A small underwater gripper is closed by a nut that this screw draws along. Positions are in mm from the front face of the bearing pair, plus toward the motor.

- Bearings: 0 to 12, bore 6, inner rings 9.6 across; they take thrust both ways and must be clamped on the screw.
- Motor coupling: bore 5, from 16.2 to 23.2, with a set screw at 19.7.
- Nut: greased bronze, cut to suit, threaded over 11.5. It works from -15 to -3.5 when shut and from -29.5 to -18 when open.
- A hollow rod, bored 8.5, surrounds the thread. Fixed rings bored 10.5 or more lie between -3.5 and 0.
- Pull 1,105 N, push 500 N; torque at most 1.3 N·m, speed at most 85 rpm.
- 14.5 mm of travel in 5 to 6 s, and no running back without power.
- Dry, sealed space beside seawater; 1,000 a year.

At 85 rpm, 14.5 mm in 5 to 6 s asks for a lead of 1.7 to 2.05 mm. I take Tr8 × 2, which fits the 8.5 bore. Its lead angle of 5.2 degrees locks above a friction of 0.09. At 0.15 it needs 1,105 N × 3.5 mm × tan 14.0° = 0.97 N·m.

The thread runs out to -31, so the nut keeps about five full turns at both ends. A 9 mm collar, 1.5 long, backs the inner ring and passes the 10.5 bore. Behind the 6 mm journal, M6 × 0.75 takes a thin locknut. The 5 mm stub has a flat for the set screw, so a burr can't jam the coupling.

It is turned from 316, which resists any damp that gets in. At 1.3 N·m the 5.3 mm relief beside the thread sees 50 MPa in tension and 44 in torsion, about 92 combined, against roughly 205 at yield. The root of the locknut's thread and the stub at its flat see somewhat more, about 105 and 125.

CAD program (build123d, mm):

```python
"""Lead screw."""

from math import radians, tan
from build123d import *

EDGE = 0.3
LEAD_IN = 0.5
SLIP = 0.04  # half of it is taken off the stub's diameter, so that it slides into the coupling
JOURNAL_D = 6
SCREW_D, LEAD, THREAD_ANGLE = 8, 2, 30  # Tr8 x 2
SCREW_ROOT_D = 5.5
SCREW_FLOOR = 0.65
SCREW_TIP, SCREW_RELIEF, COLLAR_L = -31, 3, 1.5  # from the collar's seat
SCREW_GROOVE_X = SCREW_TIP - 2.5
SCREW_TURNS = 15
LOCK_TO = 16
SCREW_END = 23
SHAFT_D = 5
FLAT_Z = 2
FLAT_X = LOCK_TO + 1


def face(points, plane=Plane.XY):
    """A flat face through the points."""
    with BuildSketch(plane) as sketch:
        with BuildLine():
            Polyline(*points, close=True)
        make_face()
    return sketch.sketch


def half_section(steps):
    """The half section of a round piece, from (x, diameter) pairs."""
    return face([(x, d / 2) for x, d in steps])


def across(x, way=1):
    """The plane across the axis at x, looking along +X or -X."""
    return Plane((x, 0, 0), x_dir=(0, 1, 0), z_dir=(way, 0, 0))


def thread_turn(root_d, floor, outward):
    """One turn of a trapezoidal groove that opens outward (1) or inward (-1), about Z."""
    root, height = root_d / 2, 0.7 * LEAD
    mouth, half = root + outward * height, floor / 2 + height * tan(radians(THREAD_ANGLE / 2))
    with BuildPart() as part:
        with BuildLine() as path:
            Helix(LEAD, LEAD, root)
        sweep(face([(root, -floor / 2), (root, floor / 2), (mouth, half), (mouth, -half)], Plane.XZ), path.line, is_frenet=True)
    return part.part


def lead_screw_turned():
    relief, root, stub = -COLLAR_L - SCREW_RELIEF, SCREW_ROOT_D - 0.2, SHAFT_D - SLIP / 2
    with BuildPart() as part:
        revolve(half_section([(SCREW_TIP, 0), (SCREW_TIP, root), (SCREW_TIP + 1, SCREW_D), (relief, SCREW_D), (relief, root), (-COLLAR_L, root), (-COLLAR_L, 9),
                              (0, 9), (0, JOURNAL_D), (LOCK_TO - LEAD_IN, JOURNAL_D), (LOCK_TO, stub),
                              (SCREW_END - EDGE, stub), (SCREW_END, stub - 2 * EDGE), (SCREW_END, 0)]), Axis.X)
    return part.part


with BuildPart() as part:
    add(lead_screw_turned())
    with Locations(*[across(SCREW_GROOVE_X + k * LEAD) for k in range(SCREW_TURNS)]):
        add(thread_turn(SCREW_ROOT_D, SCREW_FLOOR, 1), mode=Mode.SUBTRACT)
    with Locations((FLAT_X, 0, FLAT_Z)):
        Box(SCREW_D, SCREW_D, SCREW_D, align=(Align.MIN, Align.CENTER, Align.MIN), mode=Mode.SUBTRACT)

result = part.part
```
